A holding brake in a robot joint grips a thin friction disc that must slide freely along the motor shaft yet pass 2 N m to it. The hub between them fits a 27.97 mm shaft with a 3 mm wide key, 6 mm long with round ends, that stands 1.2 mm proud; it is held between a bearing's inner ring (33.8 mm outside) at 0 and a circlip at 8 mm. The disc, 2.5 mm thick, lies at 3 to 5.5 mm and has a square hole of 35.1 mm with 6 mm corner radii. Up to 1.5 mm the hub passes through a fixed 38 mm bore, and further back the brake's smallest bore is 42 mm. 1,000 hubs a year.

The disc's square hole asks for a 35 mm square, which leaves 0.1 mm to slide. The hub is turned from C45 bar, the square is milled and the keyway broached.

The corners are turned down to 40 mm. They clear the brake's 42 mm bore by 1 mm and stay out of the disc's rounded corners, so only the flats drive.

A collar of 33 mm, 2.8 mm long, leads through the fixed bore and rests on the bearing's inner ring alone. The square starts just ahead of the disc.

The keyway lies under a corner of the square, where 4.6 mm of steel remain outside it. Under a flat it would be 2.1 mm. The keyway also runs through the collar, where only 1.1 mm remains; but the key lies at 1 to 7 mm, so all but 0.3 mm of its straight part bears in the square. The key's straight part, 3 mm long, carries 2 / 0.014 = 143 N on 3 x 1.2 mm, about 40 MPa, which C45 takes unhardened.

CAD program (OpenSCAD, mm):

```openscad
// Brake hub.

$fn = 96;

EDGE = 0.3;  // edge break
LEAD = 0.5;  // lead-in chamfer
X_REAR_BEARING = 68.5;
X_CLIP = 83.5;
REAR_BEARING = [30, 42, 7];
REAR_SHOULDER_D = 33;
HUB_BORE = 28;
HUB_SQUARE = 35;
HUB_D = 40;
HUB_COLLAR_L = 2.8;
KEY_W = 3;
KEYWAY_DEPTH = 1.4;
X_REAR_STOP = X_REAR_BEARING + REAR_BEARING[2];
HUB_L = X_CLIP - X_REAR_STOP;
eps = 0.01;


// The section that the hub is revolved from, measured from its own front face.
module half_section() {
    polygon([
        [HUB_BORE / 2 + EDGE, 0],
        [REAR_SHOULDER_D / 2 - EDGE, 0],
        [REAR_SHOULDER_D / 2, EDGE],
        [REAR_SHOULDER_D / 2, HUB_COLLAR_L],
        [HUB_D / 2 - EDGE, HUB_COLLAR_L],
        [HUB_D / 2, HUB_COLLAR_L + EDGE],
        [HUB_D / 2, HUB_L - LEAD],
        [HUB_D / 2 - LEAD, HUB_L],
        [HUB_BORE / 2 + EDGE, HUB_L],
        [HUB_BORE / 2, HUB_L - EDGE],
        [HUB_BORE / 2, EDGE]
    ]);
}


module hub() {
    intersection() {
        rotate_extrude() half_section();
        translate([0, 0, -eps])
            linear_extrude(HUB_L + 2 * eps)
                difference() {
                    rotate(45) square(HUB_SQUARE, center = true);
                    translate([HUB_BORE / 2, 0])
                        square([2 * KEYWAY_DEPTH, KEY_W], center = true);
                }
    }
}

hub();
```
